The main wall of the electronics box on a kiln robot. Two end plates and a door frame close the rest.

- Datum: the middle of the mounting wall, sideways; height from the box's lower edge.
- Hangs on two bars, 750 mm long, by M6 screws at ±300 mm, heights 32 and 487.
- Inside: a 590 mm wide chassis with electronics, about 4 kg in all, on four rubber buffers with M10 screws at ±265 mm, heights 84 and 212. Buffers, chassis and the tallest unit stand 111 mm deep; plugs and leads need as much again in front.
- Thirteen M25 cable glands in a row through the mounting wall, 29 mm across flats.
- Dust and washing down, IP65; all screws through the wall go in with sealing compound. Shaking at 10 to 20 Hz.
- Three a year.

Every seam is a place to leak, so I fold bottom, mounting wall and top from one sheet. Only the two ends and the door frame are then welded on. For three a year, laser and press brake need no tools of their own.

DC01 sheet, 2.5 mm thick, folds and welds easily; a shell of 715 × 517 × 278 mm weighs about 15 kg. The bends have a 4 mm inside radius. The depth leaves over 160 mm in front of the tallest unit for plugs and leads.

All holes are in the mounting wall, so they are cut flat and none lies near a bend. The glands sit at height 322, between the buffers and the upper screws, 44 mm apart. That leaves 18.7 mm of sheet between holes and about 10 mm between the corners of neighbouring nuts. The row is 528 mm long from first to last centre, well inside the wall.

Tightness is to be tested on the finished box.

CAD program (build123d, mm):

```python
"""Box shell. x = 0 is the middle of the mounting wall, whose outer face lies at y = -102; the box's lower edge lies at z = -692, and the open side looks to -y."""

import math
from build123d import *

Y = Vector(0, 1, 0)
Z = Vector(0, 0, 1)
UP = (Align.CENTER, Align.CENTER, Align.MIN)
SIDES = (-1, 1)
CLEAR = {3: 3.4, 4: 4.5, 5: 5.5, 6: 6.6, 8: 9, 10: 11, 12: 13.5, 16: 17.5, 20: 22}  # ISO 273 clearance holes
PROFILE = 40
POST_Y = -42
POST_Z = (-680, -8)
TOP_BAR_Z = -205
SILL_Z, BACK_Y = POST_Z[0] + PROFILE / 2, POST_Y - PROFILE
BOX_HALF, BOX_Y, BOX_Z, BOX_T, BOX_BEND = 360, (-380, BACK_Y - PROFILE / 2), (-692, -175), 2.5, 4
BOX_SCREWS = [(s * 300, z) for s in SIDES for z in (SILL_Z, TOP_BAR_Z)]
GLAND_D = 25
GLAND_PITCH = 44
GLAND_Z = -370
GLAND_USES = ("left pod", "left air", "supply", "stop and uplink", "hub valves", "hub and travel", "scanner", "frame valves", "frame", "turret valves", "turret", "right air", "right pod")
GLANDS = {use: (GLAND_PITCH * (k - len(GLAND_USES) // 2), GLAND_Z) for k, use in enumerate(GLAND_USES)}
BUFFERS = [(s * 265, z) for s in SIDES for z in (-608, -480)]
BUFFER_SCREW = 10


def closed(arcs):
    """A face inside a chain of corners, each (entry, middle, exit), with straight lines between them."""
    edges = []
    for (a, m, b), (c, _, _) in zip(arcs, arcs[1:] + arcs[:1]):
        if (b - a).length > 1e-6:
            edges.append(Edge.make_three_point_arc(a, m, b))
        if (c - b).length > 1e-6:
            edges.append(Edge.make_line(b, c))
    face = Face(Wire(edges))
    return face if face.normal_at().Z > 0 else -face


def rounded(corners, radius=0):
    """A polygon through (x, y) or (x, y, fillet)."""
    points, arcs = [Vector(c[0], c[1]) for c in corners], []
    for k, p in enumerate(points):
        r = corners[k][2] if len(corners[k]) > 2 else radius
        u, v = (points[k - 1] - p).normalized(), (points[(k + 1) % len(points)] - p).normalized()
        half = math.acos(u.dot(v)) / 2
        arcs.append((p + u * (r / math.tan(half)), p + (u + v).normalized() * (r / math.sin(half) - r), p + v * (r / math.tan(half))))
    return closed(arcs)


def bent(line, thickness, radius):
    """The section of a bent sheet that lies to the left of a line of points."""
    points, near, far = [Vector(*p) for p in line], [], []
    ways = [(b - a).normalized() for a, b in zip(points, points[1:])]
    for k, p in enumerate(points):
        u, v = ways[max(k - 1, 0)], ways[min(k, len(ways) - 1)]
        q, turn = p + Z.cross(u + v) * (thickness / (1 + u.dot(v))), u.cross(v).Z
        near.append((p.X, p.Y, (radius + thickness * (turn > 0)) * (abs(turn) > 1e-9)))
        far.append((q.X, q.Y, (radius + thickness * (turn < 0)) * (abs(turn) > 1e-9)))
    return rounded(near + far[::-1])


def aim(point, way):
    """A place at point whose z axis points that way."""
    return Location(Plane(Vector(*point), z_dir=way))


def bore(points, way, diameter, depth):
    """Holes in the part that is being built, from each point that way."""
    with Locations(*[aim(p, way) for p in points]):
        Cylinder(diameter / 2, depth, align=UP, mode=Mode.SUBTRACT)


def box_line():
    (back, front), (low, top) = BOX_Y, BOX_Z
    return [(back, low), (front, low), (front, top), (back, top)]


with BuildPart() as shell:
    with BuildSketch(Plane.YZ):
        add(bent(box_line(), BOX_T, BOX_BEND))
    extrude(amount=BOX_HALF - BOX_T, both=True)
    for points, diameter in ((BOX_SCREWS, CLEAR[6]), (BUFFERS, CLEAR[BUFFER_SCREW]), (GLANDS.values(), GLAND_D + 0.3)):
        bore([(x, BOX_Y[1], z) for x, z in points], -Y, diameter, BOX_T)

result = shell.part
```
